Two upright 2.5 mm ground rods, 7.5 mm apart, carry a spring-loaded foot that holds vials down; each needs a guide in an aluminium arm 8.5 mm thick. The arm has a 4.5 mm bore for it, opened at the top by a 45 degree countersink to 5.7 mm. From the arm's underside, the foot's top face rests 56 mm down and must be stopped after rising 48 mm. At rest a yoke on the rods lands on the arm's top face, which must stay clear. The spring pulls with up to 6.5 N, 5 mm behind the rods, and the vial pushes back 4 mm ahead of them. A 2 mm tube passes midway between the rods, 5.5 mm below the underside, and is put in from below. Vapour, no oil; 1200 a year.

The spring and the vial act 9 mm apart, so the rods try to tilt. Whether they jam depends on how far from the rods the driving force acts, at most the spring's 5 mm: at a friction of 0.2 they would jam in a guide shorter than 2 x 0.2 x 5 = 2 mm. This one is 16.3 mm long, because its tail also reaches 8 mm below the arm and serves as the foot's upper stop.

Acetal runs dry on ground steel and stands the vapour. The bore is turned to 2.6 mm, for 0.1 mm of play in the tail. Inside the arm the press fit closes it by about its 0.04 mm of grip, which leaves 0.06 mm, so the rod still slides.

The body below the arm is 4.5 mm thick, which leaves 3 mm between the two bushes for the 2 mm tube. A 5.5 mm collar seats against the underside, but it is only 2 mm long, so it ends above the tube.

The bush is turned from rod in one chucking, pressed in with 0.04 mm of grip, and its top is then heat-staked into the countersink. The staked head ends 0.2 mm below the arm's top face, so the yoke lands on metal.

The part in CadQuery (millimetres):

```python
"""Pusher bush. Guides a pusher rod; pressed up to its collar, then heat-staked on a mandrel into the carrier's countersink."""

import cadquery as cq

PUSHER_TRAVEL = 48  # clears a 44 mm deep-well plate
LEAD_IN = 0.3
BUSH_GRIP = 0.04
CARRIER = 8.5
YOKE = 3.5
PUSHER_D = 2.5
PUSHER_LENGTH = 70
PUSHER_PLATE = 3
BUSH_D = 4.5
BUSH_FLANGE = 5.5
BUSH_COLLAR = 2
BUSH_PLAY = 0.1
BUSH_SINK = 5.7
ROD_STOP = 0.5
FOOT_LEVEL = CARRIER + YOKE - PUSHER_LENGTH - 2 * ROD_STOP
BUSH_END = FOOT_LEVEL + PUSHER_PLATE + PUSHER_TRAVEL


def turned(*profile):
    """Revolves a profile of (radius, z) about Z."""
    return cq.Workplane("XZ").polyline(profile).close().revolve(360, (0, 0, 0), (0, 1, 0))


BUSH_BLANK_TOP = CARRIER - 0.05
staked = True

bore, body, seat, flange, c = (PUSHER_D + BUSH_PLAY) / 2, BUSH_D / 2, (BUSH_D + BUSH_GRIP) / 2, BUSH_FLANGE / 2, LEAD_IN
top = CARRIER - 0.2 if staked else BUSH_BLANK_TOP
head = BUSH_SINK / 2 - (CARRIER - top)
end = ((seat, top - head + seat), (head, top)) if staked else ((seat, top - c), (seat - c, top))
bush = turned(
    (bore, BUSH_END),
    (body, BUSH_END),
    (body, -BUSH_COLLAR),
    (flange, -BUSH_COLLAR),
    (flange, 0),
    (seat, 0),
    *end,
    (bore, top),
)

result = bush
```
